A leg's power lead, 6 mm thick, passes through an 18 mm hole in a 10 mm aluminium plate in the robot's pelvis. In front of the plate it hangs as a free loop that flexes whenever the leg swings sideways. It must not chafe on the hole's edge, and the loop's length must not creep, so the lead has to be held right here, on the hole's axis, just behind the plate. We use nylon cable ties 2.5 wide and 1 thick.

The lead arrives with its plug already fitted. The plug is 16 × 8 mm and has to go through the bare hole first. Behind the plate, a drive's housing stands 15.7 mm from the hole's axis.

The pull is only the lead's own weight and stiffness. 80 a year.

The plug settles the shape: it won't pass through a lined hole, so the lining has to go on afterwards. I make a bush with a 4 mm slit down one side. It is slipped over the soft lead once the plug is through, then pushed into the plate from behind and bonded.

It is 17.8 mm across with a 1.2 mm wall, as long as the plate is thick, and has a small flange at the back as a stop.

Opposite the slit, a saddle stands 8 mm out behind the plate. The lead lies on it exactly on the hole's axis, and a straight tunnel through the saddle, 3.3 × 1.4 mm, takes the tie that goes round the lead. A sloping rib inside the bush carries the saddle down to the wall, so it isn't held by the flange alone.

The tunnel would be awkward to cut and costs nothing in a print, so it is sintered in PA12 and left unpainted.

The part in build123d (millimetres):

```python
"""Hip bush. Lines the harness's way through the hip plate. It is slit, to go over the lead once the plug is through, and a rib in it ends in a saddle.

The hole's axis is z. z = 0 is the plate's back face, and +z leads backward, away from the plate; the slit is toward +y.
"""

import math
from dataclasses import dataclass
from build123d import *

Y = Vector(0, 1, 0)
CUT = Mode.SUBTRACT
HIP_PLATE_T = 10
HIP_CABLE_WAY_D = 18


@dataclass(frozen=True)
class Hold:
    """A cable tie that draws a lead onto a printed saddle, in the bush's own frame."""

    lead: float
    at: tuple  # the lead's centre
    along: tuple
    down: tuple  # toward the saddle's foot
    depth: float  # of that foot, from the lead's centre

    seat = property(lambda h: Plane(h.at, x_dir=Vector(h.along).cross(Vector(h.down)).cross(Vector(h.along)), z_dir=h.along))


LEG_LEAD = 6
CABLE_TIE = (2.5, 1)
CABLE_TIE_PLAY = 0.4
SADDLE_LENGTH, SADDLE_BRIDGE = 8, 2
HIP_BUSH_HOLD = Hold(LEG_LEAD, (0, 0, 4), (0, 0, 1), (0, -1, 0), 8.3)


def belt(*wheels):
    """The outline that runs anticlockwise round circles (x, y, r); a negative r is a hollow."""
    normals = [math.atan2(b[1] - a[1], b[0] - a[0]) - math.acos((a[2] - b[2]) / math.dist(a[:2], b[:2])) for a, b in zip(wheels, wheels[1:] + wheels[:1])]
    touch = lambda wheel, angle: Vector(wheel[0] + wheel[2] * math.cos(angle), wheel[1] + wheel[2] * math.sin(angle))
    edges = []
    for k, wheel in enumerate(wheels):
        before, after = normals[k - 1], normals[k]
        if (touch(wheel, before) - touch(wheel, after)).length > 1e-5:
            edges.append(Edge.make_tangent_arc(touch(wheel, before), (-math.sin(before), math.cos(before)), touch(wheel, after)))
        edges.append(Edge.make_line(touch(wheel, after), touch(wheels[(k + 1) % len(wheels)], after)))
    return Face(Wire(edges))


def outline(*corners):
    """A polygon through corners (x, y), or (x, y, radius)."""
    if sum(a[0] * b[1] - a[1] * b[0] for a, b in zip(corners, corners[1:] + corners[:1])) < 0:
        corners = corners[::-1]
    wheels = []
    for k, (x, y, *radius) in enumerate(corners):
        here, r = Vector(x, y), radius[0] if radius else 0
        back, ahead = ((Vector(*c[:2]) - here).normalized() for c in (corners[k - 1], corners[(k + 1) % len(corners)]))
        centre = here + (back + ahead) * (r / abs(ahead.cross(back).Z)) if r else here
        wheels.append((centre.X, centre.Y, math.copysign(r, ahead.cross(back).Z)))
    return belt(*wheels)


def panel(x0, x1, y0, y1, r=0):
    return outline((x0, y0, r), (x1, y0, r), (x1, y1, r), (x0, y1, r))


def sketched(sketch, across, at):
    """The sketch laid across "x" (as y, z), "y" (as x, z), "z" or a plane, and the way in which at is measured."""
    if across == "y":
        return Plane.XZ.offset(-at) * sketch, Y
    work = Plane.YZ if across == "x" else Plane.XY if across == "z" else across
    return work.offset(at) * sketch, work.z_dir


def slab(sketch, across, start, end, mode=Mode.ADD):
    face, way = sketched(sketch, across, start)
    extrude(face, end - start, dir=way, mode=mode)


def lathe_profile(*corners):
    """A section through (r, z), or (r, z, chamfer)."""
    points = []
    for k, (r, z, *edge) in enumerate(corners):
        here = Vector(r, z)
        near = [here + (Vector(*c[:2]) - here).normalized() * edge[0] for c in (corners[k - 1], corners[(k + 1) % len(corners)])] if edge else [here]
        points += [(p.X, p.Y) for p in near]
    return outline(*points)


def spin(sketch, seat=Plane.XY, mode=Mode.ADD):
    revolve(Plane(seat.origin, x_dir=seat.x_dir, z_dir=-seat.y_dir) * sketch, Axis(seat.origin, seat.z_dir), mode=mode)


def tie_band(lead, play=0):
    """The way of a cable tie round its lead and under the saddle's bridge."""
    r, under = lead / 2, lead / 2 + SADDLE_BRIDGE
    around = lambda grow: belt((0, 0, r + grow), (under, -r, grow), (under, r, grow))
    return Face(around(CABLE_TIE[1] + play).wire(), [around(0).wire()])


def saddle(hold, mode=Mode.ADD):
    """The block that the lead is tied onto, from the lead's underside to the saddle's foot."""
    r = hold.lead / 2
    slab(panel(r, hold.depth, -r, r), hold.seat, -SADDLE_LENGTH / 2, SADDLE_LENGTH / 2, mode)


def tie_tunnel(hold):
    reach = CABLE_TIE[0] / 2 + CABLE_TIE_PLAY
    slab(tie_band(hold.lead, CABLE_TIE_PLAY), hold.seat, -reach, reach, CUT)


def bush_profile(hole, length):
    r = hole / 2 - 0.1
    return lathe_profile((r - 1.2, -length, 0.3), (r, -length), (r, 0), (r + 1, 0), (r + 1, 1.2), (r - 1.2, 1.2, 0.6))


r = LEG_LEAD / 2
with BuildPart() as part:
    spin(bush_profile(HIP_CABLE_WAY_D, HIP_PLATE_T))
    slab(panel(-2, 2, 0, HIP_CABLE_WAY_D), "z", -HIP_PLATE_T, 2, CUT)
    slab(outline((-r, 0), (-HIP_BUSH_HOLD.depth, 0), (-HIP_BUSH_HOLD.depth, 1 - HIP_PLATE_T)), "x", -r, r)
    saddle(HIP_BUSH_HOLD)
    tie_tunnel(HIP_BUSH_HOLD)

result = part.part
```
